Please design the rod that keeps the main spring of a snap-action switch straight and passes its push to a cam.

One end turns on the cam's 10 mm pin, in a gap of 3.34 mm. The other end slides past a fixed 10 mm post. Pin and post are 96.8 mm apart at rest and 71 mm at dead centre. The spring is 24 mm outside and 17.6 mm inside, and 72.8 mm long at rest. Its far end bears on a swivel, 14 mm short of the post, and the rod runs through a 17.3 x 3.34 mm opening in it.

The spring pushes with about 140 N at rest and up to 450 N at dead centre. The fitter must be able to hold it compressed, at its rest length, while the drive is put together; the swivel has a 3.2 mm cross hole 11 mm beyond the post for that. Yearly need: 3,000.

A flat bar suits both the 3.34 mm gap and the swivel's opening, so the rod is laser cut from 3.04 mm S355 and zinc plated. No bending or turning is needed.

The blade is 17 mm wide. Its corners measure 17.3 mm across, inside the spring's 17.6 mm. At 10 mm from the pin it widens to 24 mm, the spring's outside diameter, and these shoulders take the push. Once the drive is together, only the short piece between shoulder and pin carries it. Bearing pressure in the hole is 450 / (10 x 3.04) = 15 MPa.

The post needs a slot. It is 10.3 mm wide and lets the post run from 70.5 to 97.3 mm, half a millimetre beyond the travel at each end. That leaves a rail of 3.35 mm on either side.

The rod runs on past the slot to a 3.2 mm hole that lines up with the swivel's at rest length. A pin through both holds the spring during assembly. The spring's 140 N then pulls on the two rails, at 140 / (2 x 3.35 x 3.04) = 7 MPa, which is little for S355.

The part in FreeCAD (millimetres):

```python
"""Guide rod."""

from math import cos, dist, radians, sin

import FreeCAD as App
import Part
from FreeCAD import Vector

PLATE = 3.04
PLAY = 0.3
AXIS_X = 90
AXIS_Y = 102
DEAD_CENTRE = 108
WIND_UP = 64
CAM_OFF = DEAD_CENTRE + WIND_UP
PIN_R = 36
POST_R = 107
PIN = 10
ROD_WIDTH = 17
ROD_SHOULDER = 10
FITTING_HOLE = 11
MAIN_SPRING = {"wire": 3.2, "outer": 24, "active_coils": 10, "free_length": 85}


def about_axis(radius, angle):
    return AXIS_X + radius * cos(radians(angle)), AXIS_Y + radius * sin(radians(angle))


PIN_AT = about_axis(PIN_R, CAM_OFF)
POST_X, POST_Y = about_axis(POST_R, DEAD_CENTRE)
ROD_SPAN = dist(PIN_AT, (POST_X, POST_Y))


def outline(points, corner):
    corners = [Vector(x, y, -PLATE / 2) for x, y in points]
    face = Part.Face(Part.makePolygon(corners + corners[:1]))
    plate = face.extrude(Vector(0, 0, PLATE))
    upright = [e for e in plate.Edges if e.BoundBox.ZLength > PLATE / 2]
    return plate.makeFillet(corner, upright)


def hole(x, d):
    return Part.makeCylinder(d / 2, PLATE + 2, Vector(x, 0, -PLATE / 2 - 1))


def slot(start, end, d):
    r, z = d / 2, -PLATE / 2 - 1
    wire = Part.Wire([
        Part.LineSegment(Vector(start, -r, z), Vector(end, -r, z)).toShape(),
        Part.Arc(Vector(end, -r, z), Vector(end + r, 0, z), Vector(end, r, z)).toShape(),
        Part.LineSegment(Vector(end, r, z), Vector(start, r, z)).toShape(),
        Part.Arc(Vector(start, r, z), Vector(start - r, 0, z), Vector(start, -r, z)).toShape(),
    ])
    return Part.Face(wire).extrude(Vector(0, 0, PLATE + 2))


def both_sides(half):
    return half + [(x, -y) for x, y in reversed(half)]


side, seat, dead_centre = ROD_WIDTH / 2, MAIN_SPRING["outer"] / 2, POST_R - PIN_R
rod = outline(both_sides([(-10, -seat), (ROD_SHOULDER, -seat), (ROD_SHOULDER, -side), (ROD_SPAN + FITTING_HOLE + 5, -side)]), 0.5)
rod = rod.cut(hole(0, PIN + PLAY))
rod = rod.cut(hole(ROD_SPAN + FITTING_HOLE, 3.2))
rod = rod.cut(slot(dead_centre - 0.5, ROD_SPAN + 0.5, PIN + PLAY))

result = rod
Part.show(result)
```
